- Lower half of a wrist pod that holds a charging board.
- Measured from the middle of the pod's underside, x along the arm, z up.
- Board 35 x 21 x 1.0, underside at z = 2.2, solder legs 0.6 below it; 2.7 holes at (-14.8, -0.5) and (9, ±7.5). A tongue 11 wide reaches x = 18.5.
- On the board: a USB-C shell 8.94 x 3.26 facing +x. Facing -y: a slider (x = 0, 2 mm travel, z = 5.5), a 3 mm lamp (x = -10.5, z = 5.2) and a small charge lamp (x = 13.5).
- Flat cable 4.5 x 1.5 leaves at x = 0 on +y, z = 4.15, with an 8.5 wide stop inside.
- Strap 33 wide, up to 2.2 thick, passes underneath along y, centred, with a 3.3 mm hole under the pod's middle. Its stiff ply is on the side away from the pod, 2 mm below the floor.
- A caught sleeve pulls the pod with 20 N along the strap.
- Lid: 40 x 26 outside, 37.4 x 23.4 inside.
- Sweat; 100 a year.

A sleeve pulls along the strap, so a stud takes the load. At 3.5 mm diameter, with 20 N acting 2 mm below the floor, it bends at about 10 MPa. Two bars, 5 x 1.8, close slots round the strap and stop the pod being levered off. One bar alone with 20 N sees about 33 MPa, even with no help from its ends. The slots have R1 corners and a lead-in at each mouth.

Resin printing suits the mix of slots, posts and barbs at 100 a year. The base stands floor down, which keeps supports away from the lip. It then rests on the bars, 4.1 below the floor, so the floor needs supports round the stud and in the slots. They are cut out and the slots smoothed before the strap goes in.

Three posts lift the board 1.0 off the 1.2 floor, so its legs clear by 0.4. They run on as 2.4 pegs. The lip is cut away for the board's tongue, so the charging shell can come within 0.3 of the outer face. Slider, 3 mm lamp and cable each get a gap open at the top, so the finished board drops straight in. The charge lamp shines through a small closed window. The cable's gap is 4.9 wide and holds back its 8.5 stop.

The part in CadQuery (millimetres):

```python
"""Power base."""

import math
import cadquery as cq

STRAP = 1.5
STRAP_WIDE = 33
TAPE = 0.7
SLOT = STRAP + TAPE + 0.1
SLOT_WIDE = STRAP_WIDE + 0.6
BAR = 1.8
STUD_D = 3.5
STUD_LONG = 3.3
SLOT_ROUND, MOUTH_DEEP, MOUTH_SLOPE = 1, 0.3, 30  # the slots' round corners, where the bars bend hardest, and the lead-in at each mouth
SIDE_BARS = (7.5, 5)
POD_WIDE = 26
POD_HIGH = 12
POWER_POD_LONG = 40
SIDE_ROUND = 8
PARTING = 3.5
EDGE = 1.2
WALL = 1.3
FLOOR = 1.2
LIP = 0.8
LIP_HIGH = 2.6
PLAY = 0.15
RIM = WALL + PLAY + LIP
SIDE = POD_WIDE / 2
SEAM = 0.25
BARB = 0.4
BARB_LONG = 4
BARB_Z = PARTING + 1.2
SIDE_SNAPS = (-5.5, 5.5)
LINK_WIDE = 4.5
LINK_THICK = 1.5
NOTCH = LINK_WIDE + 0.4
NOTCH_HIGH = LINK_THICK + 0.4
PEG_OUT = 2
POST_D = 4.4
PEG_D = 2.4
SOCKET_AXIS = 0.95
POWER_BOARD = 1.0
POWER_Z = 2.2
POWER_POSTS = [(-14.8, -0.5), (9, -7.5), (9, 7.5)]
TONGUE_X = 18.5
TONGUE_WIDE = 11
USB_WIDE = 8.94
USB_HIGH = 3.26
SWITCH_AT, SWITCH_TRAVEL, KNOB, KNOB_Z = (0, -7.8), 2, 2, 2.3
LAMP_AT = (-10.5, -5.2)
LAMP_D = 3
LAMP_Z = 2
CHARGE_LAMP_AT, CHARGE_WINDOW = (13.5, -6.8), 1.6


def slab(long, wide, corner, high):
    """A plate with round corners that stands on z = 0."""
    return cq.Workplane("XY").rect(long, wide).extrude(high).edges("|Z").fillet(corner)


def wedges(xs, opens):
    """A pod's snaps, each with a 30 degree lead-in: square hooks on one long side, 45 degree ramps on the side that opens."""
    root, tip, high = SIDE - WALL - PLAY - 0.05, SIDE - WALL + BARB, BARB_Z + 0.1
    snaps = cq.Workplane("XY")
    for side in (-1, 1):
        low = BARB_Z - (tip - root) * (side == opens)
        section = [(root, low), (tip, BARB_Z), (tip, high), (root, high + (tip - root) / math.tan(math.radians(30)))]
        for x in xs:
            snaps = snaps.add(
                cq.Workplane("YZ", origin=(x - BARB_LONG / 2, 0, 0))
                .polyline([(side * y, z) for y, z in section]).close()
                .extrude(BARB_LONG)
            )
    return snaps.combine()


def buckle(long, corner, x, bars, stud):
    """Under a pod's floor: two bars that close slots round the strap, whose middle is at x, and the stud between them"""
    y, wide = bars
    high = FLOOR + SLOT + BAR
    bar = (
        cq.Workplane("XZ", origin=(x, -y, FLOOR - high / 2))
        .rect(SLOT_WIDE + 2 * BAR, high)
        .extrude(wide / 2, both=True)
        .edges("|Y").edges("<Z").fillet(1)
    )
    slot = (
        cq.Workplane("XZ", origin=(x, -y, -SLOT / 2))
        .rect(SLOT_WIDE, SLOT)
        .extrude(wide, both=True)
        .edges("|Y").fillet(SLOT_ROUND)
    )
    bar = bar.cut(slot)
    mouth = cq.Sketch().rect(STRAP_WIDE, SLOT).vertices().fillet(SLOT_ROUND)
    for side in (-1, 1):  # the slot has a lead-in at both mouths
        plane = cq.Plane((x, side * wide / 2 - y, -SLOT / 2 - MOUTH_DEEP), (1, 0, 0), (0, -side, 0))
        bar = bar.cut(cq.Workplane(plane).placeSketch(mouth).extrude(2 * MOUTH_DEEP, taper=MOUTH_SLOPE))
    outside = slab(long - 0.2, POD_WIDE - 0.2, corner - 0.1, POD_HIGH).translate((0, 0, -POD_HIGH / 2))
    pin = (
        cq.Workplane("XY", origin=(x + stud, 0, 0))
        .circle(STUD_D / 2)
        .extrude(-STUD_LONG)
        .faces("<Z").edges().chamfer(0.5)
    )
    return bar.union(bar.mirror("XZ")).intersect(outside).union(pin)


def tray(long, corner, snaps, opens, strap_x, bars, stud=0):
    """A pod's base: a closed floor, the rim, the lip that locates the lid, its barbs, and the strap's buckle."""
    body = (
        slab(long, POD_WIDE, corner, PARTING)
        .faces("<Z").edges().fillet(EDGE)
        .faces(">Z").edges().chamfer(SEAM)
    )
    lip = (
        slab(long - 2 * (WALL + PLAY), POD_WIDE - 2 * (WALL + PLAY), corner - WALL - PLAY, LIP_HIGH)
        .faces(">Z").edges().chamfer(0.2)
        .translate((0, 0, PARTING))
    )
    inside = slab(long - 2 * RIM, POD_WIDE - 2 * RIM, corner - RIM, POD_HIGH).translate((0, 0, FLOOR))
    return (
        body.union(lip)
        .union(wedges(snaps, opens))
        .cut(inside)
        .union(buckle(long, corner, strap_x, bars, stud))
    )


def notch(x, y, wide, z0, z1, long=6):
    """A gap in a pod's wall, so wide along x and so long along y."""
    return cq.Workplane("XY", origin=(x, y, z0)).box(wide, long, z1 - z0, centered=(True, True, False))


def post(at, steps):
    """A stepped post on a pod's floor, as (diameter, top) from below"""
    outline = [(0, FLOOR - 0.2)]
    for d, top in steps:
        outline += [(d / 2, outline[-1][1]), (d / 2, top)]
    r, top = outline.pop()
    return (
        cq.Workplane("XZ", origin=(*at, 0))
        .polyline([*outline, (r, top - 0.3), (r - 0.3, top), (0, top)]).close()
        .revolve(360, (0, 0, 0), (0, 1, 0))
    )


def power_openings(z0):
    """Gaps for switch, the two lamps and the charging socket; all but the last start at z0"""
    top = POWER_Z + POWER_BOARD
    return [notch(SWITCH_AT[0], -SIDE, KNOB + SWITCH_TRAVEL + 0.8, z0, top + KNOB_Z + KNOB / 2 + 0.3),
            notch(LAMP_AT[0], -SIDE, LAMP_D + 0.6, z0, top + LAMP_Z + LAMP_D / 2 + 0.3),
            notch(CHARGE_LAMP_AT[0], -SIDE, CHARGE_WINDOW, z0, top + CHARGE_WINDOW),
            notch(POWER_POD_LONG / 2, 0, 6, top - 0.3, top + USB_HIGH + 0.3, USB_WIDE + 0.6)]


part = tray(POWER_POD_LONG, SIDE_ROUND, SIDE_SNAPS, -1, 0, SIDE_BARS)
for at in POWER_POSTS:
    part = part.union(post(at, [(POST_D, POWER_Z), (PEG_D, POWER_Z + POWER_BOARD + PEG_OUT)]))
part = part.cut(notch(0, SIDE, NOTCH, POWER_Z + POWER_BOARD + SOCKET_AXIS - NOTCH_HIGH / 2, POD_HIGH))
for opening in power_openings(PARTING):
    part = part.cut(opening)
part = part.cut(notch(TONGUE_X + 0.3 - 3, 0, 6, POWER_Z, POD_HIGH, TONGUE_WIDE + 0.6))

result = part
```
